A safety catch is thrown by a sprung stainless plunger that may stand idle for years and must then move at once. The bush guides it through a 20 mm steel plate with a 16 mm bore. The plunger is 11.94 mm in diameter and slides up to 15 mm downward. Around it, under the plate, sits a compression spring of 20 mm outside and 14 mm inside diameter, which pushes up against the bush with 360 N. Grit and flux dust are about, and nobody will oil it regularly. 40 a year.

Stainless steel sliding in a steel hole could seize after a long rest, so the bush is phosphor bronze, turned from bar in one chucking.

Its body is 16.04 mm in diameter, 0.04 mm over the plate's bore, and is pressed in from below. The bore is 12 mm. Even if the whole interference closed it, 0.02 mm of play would remain round the plunger. The body is 20 mm long, so it guides over the plate's full thickness without standing out above.

A flange 24 mm in diameter and 3 mm thick lies under the plate. It covers the whole end of the spring, whose thrust holds the bush in its seat. The upper end is bevelled to start the press fit.

The model, in build123d:

```python
"""Plunger bush."""

from build123d import *

SADDLE_T = 20
PLUNGER_D = 12
PLUNGER_HEAD = (24, 8)
PLUNGER_BUSH_D = 16
PLUNGER_BUSH_FLANGE = 3


def outline(points, plane=Plane.XY):
    with BuildSketch(plane) as sketch:
        with BuildLine():
            Polyline(*points, close=True)
        make_face()
    return sketch.sketch


def half_section(*points):
    """Radius and height, for a revolve about z."""
    return outline(points, Plane.XZ)


bore = PLUNGER_D
d = PLUNGER_BUSH_D + 0.04
length = SADDLE_T
flange_d = PLUNGER_HEAD[0]
flange = PLUNGER_BUSH_FLANGE

b, r = bore / 2, d / 2
with BuildPart() as bush:
    revolve(half_section((b, -flange), (flange_d / 2, -flange), (flange_d / 2, 0), (r, 0), (r, length - 1), (r - 0.5, length), (b, length)), Axis.Z)

result = bush.part
```
